Players set the return force of a drum pedal by moving an upright M6 x 1 bolt through a bracket. One of these parts sits above the bracket and one below; together they move the bolt and lock it. Datum: the bracket's top face, on the bolt's axis.

- Bracket: 8 mm thick, 13 mm wide, with a plain 6.5 mm hole.
- The bolt's thread reaches 14.5 mm above the datum, and 7 mm of that must stay free for travel.
- The frame's post is 15.5 mm from the axis on one side; the other sides are open.
- Pull on the bolt: up to 100 N.
- Turned and locked with bare, perhaps sweaty, fingers. No tool.
- Either way up must work.
- It is in plain view and is stored in damp rooms.
- 60,000 a year.

Fingers need diameter and grip, and the thread needs little strength, so this is a round nut with ribs all round. Zinc die casting forms the ribs at no extra cost; the hole is then tapped M6 and the nut chrome plated.

It is 14 mm across. That puts it 0.5 mm proud of the 13 mm bracket on each side, where thumb and finger can reach it, and leaves 8.5 mm to the post. There are 32 ribs, 0.5 mm deep.

The height is 7 mm. Above the bracket, 14.5 - 7 = 7.5 mm of thread remains, enough for the 7 mm of travel.

The die parts at half height, and the ribs taper by 1 degree toward both faces. The two faces are therefore alike, and the nut can be fitted either way up.

The part in CadQuery (millimetres):

```python
"""Tension nut."""

from math import cos, dist, radians, sin, tan
import cadquery as cq

NUT_D, NUT_H, NUT_RIBS, RIB_DEPTH = 14, 7, 32, 0.5
DRAFT = 1


def polar(centre, r, angle):
    return centre[0] + r * cos(radians(angle)), centre[1] + r * sin(radians(angle))


ribs = [polar((0, 0), NUT_D / 2 - RIB_DEPTH * (i % 2), i * 180 / NUT_RIBS) for i in range(2 * NUT_RIBS)]

# All flanks lie equally far from the axis, so the draft scales the outline evenly.
(x0, y0), (x1, y1) = ribs[:2]
flank_distance = (x0 * y1 - x1 * y0) / dist(ribs[0], ribs[1])
end_scale = 1 - NUT_H / 2 * tan(radians(DRAFT)) / flank_distance
ends = [(x * end_scale, y * end_scale) for x, y in ribs]

nut = (
    cq.Workplane("XY")
    .polyline(ends).close()
    .workplane(offset=NUT_H / 2)
    .polyline(ribs).close()
    .workplane(offset=NUT_H / 2)
    .polyline(ends).close()
    .loft(ruled=True)
    .faces(">Z").workplane()
    .hole(6)
)

result = nut
```
